A towing vehicle pulls carts by an upright 30 mm pin that slides up and down. This part guides the pin and passes its load to a steel bridge. Heights count from the bridge's underside, on the pin's axis; y is the direction of pull.

- Bridge: 20 mm thick, bored 64, with four M6 clearance holes on 72 (x) by 50 (y).
- Pull: up to 2,280 N along y, 54 above.
- Pin bushes, 34 outside: one 20 long, one 24 long with a flange of 42 by 2. The flange's seat lies 47 below; a rubber ring on the pin stops against it.
- A 40 mm wiper seats 10 above. A gland covers it, held by a 64 mm ring with four M3 screws on a circle of 50, seated 20 above.
- Two upright plates bolt to side faces at x = ±49 by M6 screws at y = ±12, 18 below.
- On the +x side a crank rises to 37 below, no nearer the axis than 23.
- 240 a year.

The pin only slides freely if both bushes, the wiper and the locating spigot share one axis. I mill the part from a C45 block and cut the spigot, bush seat and wiper seat in one set-up. Nickel plating protects it.

The spigot, 63.9 mm, fills the bridge's bore and takes the pull directly. The M6 screws only resist tipping: 2,280 × 54 = 123 N m over the block's edge is about 1,000 N on each of the two loaded ones.

The block is 98 × 70 mm and 33 deep. That gives the side screws solid metal and ends 4 mm above the crank. From there only a round neck of 42 mm runs down to the flange seat, so the crank passes beside it with 2 mm to spare.

The bushes span 56 mm end to end. From their middles, the upper carries 2,280 × 89 / 34 = 6,000 N, or 10 MPa on 30 × 20 mm.

The part in FreeCAD (millimetres):

```python
"""Pin collar. Origin: the shoulder under the bridge."""

import FreeCAD as App
import Part
from FreeCAD import Vector
from math import cos, radians, sin

HEIGHT = 300
DECK_T = 4
DECK_Z = HEIGHT - DECK_T
BUSH_LEAD_IN = 0.8
COLLAR_D = 64
COLLAR_SCREWS = (72, 50)
COLLAR_CAP_PCD = 50
BRIDGE_T = 20
BRIDGE_Z = DECK_Z - BRIDGE_T
COLLAR_L, COLLAR_W, COLLAR_Z, COLLAR_NECK_Z = 98, 70, 243, 229
PIN_BUSH_D = 34
PIN_BUSH_FLANGE = (42, 2)
WIPER_D = 40
WIPER_Z = 286
FRAME_SCREW_Y = 12
FRAME_SCREW_Z = 258
PITCH = {3: 0.5, 4: 0.7, 5: 0.8, 6: 1, 8: 1.25, 10: 1.5, 12: 1.75}
CORE = {3: 2.5, 4: 3.3, 5: 4.2, 6: 5, 8: 6.8, 10: 8.5, 12: 10.2}
X = Vector(1, 0, 0)
Z = Vector(0, 0, 1)


def ring(pcd, count, start):
    return [(pcd / 2 * cos(radians(start + 360 * k / count)), pcd / 2 * sin(radians(start + 360 * k / count))) for k in range(count)]


def disc(d, z0, z1):
    return Part.makeCylinder(d / 2, abs(z1 - z0), Vector(0, 0, min(z0, z1)))


def drill(d, depth, at, normal):
    return Part.makeCylinder(d / 2, depth, at, normal * -1)


def blind_thread(d, depth, at, normal):
    return drill(d, depth, at, normal).fuse(drill(CORE[d], depth + 3 * PITCH[d], at, normal))


SIDES = (1, -1)
FRAME_SCREWS = [(Vector(s * COLLAR_L / 2, y, FRAME_SCREW_Z - BRIDGE_Z), X * s) for s in SIDES for y in (-FRAME_SCREW_Y, FRAME_SCREW_Y)]

collar = Part.makeBox(COLLAR_L, COLLAR_W, BRIDGE_Z - COLLAR_Z, Vector(-COLLAR_L / 2, -COLLAR_W / 2, COLLAR_Z - BRIDGE_Z))
collar = collar.makeFillet(4, [e for e in collar.Edges if e.BoundBox.ZLength > 1])
collar = collar.fuse(disc(COLLAR_D - 0.1, 0, BRIDGE_T)).removeSplitter()
collar = collar.makeChamfer(0.5, [e for e in collar.Edges if e.CenterOfMass.z > BRIDGE_T - 0.01])
collar = collar.fuse(disc(PIN_BUSH_FLANGE[0], COLLAR_NECK_Z - BRIDGE_Z, 0)).removeSplitter()
collar = collar.cut(disc(PIN_BUSH_D, COLLAR_NECK_Z - BRIDGE_Z, BRIDGE_T))
collar = collar.cut(disc(WIPER_D, WIPER_Z - BRIDGE_Z, BRIDGE_T)).removeSplitter()

circles = [e for e in collar.Edges if isinstance(e.Curve, Part.Circle)]
mouths = [e for e in circles if abs(e.Curve.Radius - PIN_BUSH_D / 2) < 0.1]
mouths += [e for e in circles if abs(e.Curve.Radius - WIPER_D / 2) < 0.1 and e.CenterOfMass.z > BRIDGE_T - 0.01]
collar = collar.makeChamfer(BUSH_LEAD_IN, mouths)

holes = [blind_thread(3, 7, Vector(x, y, BRIDGE_T), Z) for x, y in ring(COLLAR_CAP_PCD, 4, 45)]
holes += [blind_thread(6, 12, Vector(sx * COLLAR_SCREWS[0] / 2, sy * COLLAR_SCREWS[1] / 2, 0), Z) for sx in SIDES for sy in SIDES]
holes += [blind_thread(6, 14, at, normal) for at, normal in FRAME_SCREWS]
for hole in holes:
    collar = collar.cut(hole)

result = collar.removeSplitter()
Part.show(result)
```
